- Holds the brass needle that sets the damping of an air spring, and keeps it from being screwed out under pressure.
- Distances run from the outer face of the aluminium block that it screws into. The block has an M10 x 1 thread 10 mm deep, then a 9 mm bore to 13 mm.
- The block hangs inside a steel leg. The leg's outer face is 8 mm out from the block, with a 19 mm hole on the same axis. The gland must not touch the leg, and the block may sit 0.5 mm off centre.
- The needle has an M6 x 0.5 thread and moves 1.5 mm each way. Its 8 mm collar has to be stopped 8 mm inside the block.
- A lock nut on the needle tightens against the gland's outer end, which may lie at most 12.5 mm out.
- It is fitted and removed with a spanner from outside the leg.
- The needle's own O-ring, deeper in, holds the air: 0.7 MPa on 6 mm diameter.
- 600 a year.

To reach a spanner outside the leg, the gland has a long head: a 14 mm hexagon standing 12 mm out from the block, 4 mm of it beyond the leg. Over its corners it measures 16.2 mm, so it has 1.4 mm of air in the leg's hole, more than the block can be off centre.

The M10 x 1 shank is 8 mm long, and its flat end is the needle's stop. The air pushes with only 0.7 x 28 = 20 N, but without a stop someone could unscrew the needle until it flew out.

The needle's M6 x 0.5 thread runs through the whole 12 mm head. The shank is bored to 6.2 mm, so the needle is guided by one thread only. A relief behind the M10 thread lets the hexagon seat flat on the block.

It is turned from 303 hexagon bar, which leaves the flats ready made. This steel cuts freely, needs no plating in its fine threads, and doesn't gall against brass. It is tumbled and passivated.

The model, in FreeCAD:

```python
"""Needle gland. Carries the needle's thread; its inner end stops the needle's collar, so that the needle can't be screwed out under pressure."""

import math

import FreeCAD as App
import Part
from FreeCAD import Vector

LEG = 100
BLOCK = 84
BLOCK_BACK = (LEG - BLOCK) / 2
GLAND_THREAD = 10
GLAND_PITCH = 1
GLAND_SHANK = 8
GLAND_AF, GLAND_HEAD, GLAND_BORE = 14, BLOCK_BACK + 4, 6.2
NEEDLE_THREAD = 6
RELIEF_L, RELIEF_DEPTH = 2, 0.8  # a thread's relief, in pitches


def half_section(points):
    """A turned piece's outline in radius and height."""
    corners = [Vector(r, 0, z) for r, z in points]
    return Part.Face(Part.makePolygon(corners + corners[:1]))


def plug_shank(d, pitch, length, shoulder=0):
    """The corners of a thread that stands on a shoulder at that height, with its relief and its chamfer."""
    root, relief = d / 2 - RELIEF_DEPTH * pitch, shoulder + RELIEF_L * pitch
    return [(root, shoulder), (root, relief), (d / 2, relief), (d / 2, length - RELIEF_DEPTH * pitch), (root, length)]


def hexagon(af, z0, z1):
    """A hexagon prism with chamfered corners."""
    r, edge = af / 2, 0.06 * af
    corner = r / math.cos(math.radians(30))
    corners = [Vector(corner * math.cos(math.radians(a)), corner * math.sin(math.radians(a)), z0) for a in range(0, 360, 60)]
    prism = Part.Face(Part.makePolygon(corners + corners[:1])).extrude(Vector(0, 0, z1 - z0))
    turned = half_section([(0, z0), (0.97 * r, z0), (1.17 * r, z0 + edge), (1.17 * r, z1 - edge), (0.97 * r, z1), (0, z1)])
    return prism.common(turned.revolve(Vector(0, 0, 0), Vector(0, 0, 1), 360))


gland = hexagon(GLAND_AF, -GLAND_HEAD, 0)
shank = half_section([(0, 0), *plug_shank(GLAND_THREAD, GLAND_PITCH, GLAND_SHANK), (0, GLAND_SHANK)])
gland = gland.fuse(shank.revolve(Vector(0, 0, 0), Vector(0, 0, 1), 360)).removeSplitter()
gland = gland.cut(Part.makeCylinder(NEEDLE_THREAD / 2, GLAND_HEAD + GLAND_SHANK, Vector(0, 0, -GLAND_HEAD)))
gland = gland.cut(Part.makeCylinder(GLAND_BORE / 2, GLAND_SHANK))

result = gland.removeSplitter()
Part.show(result)
```
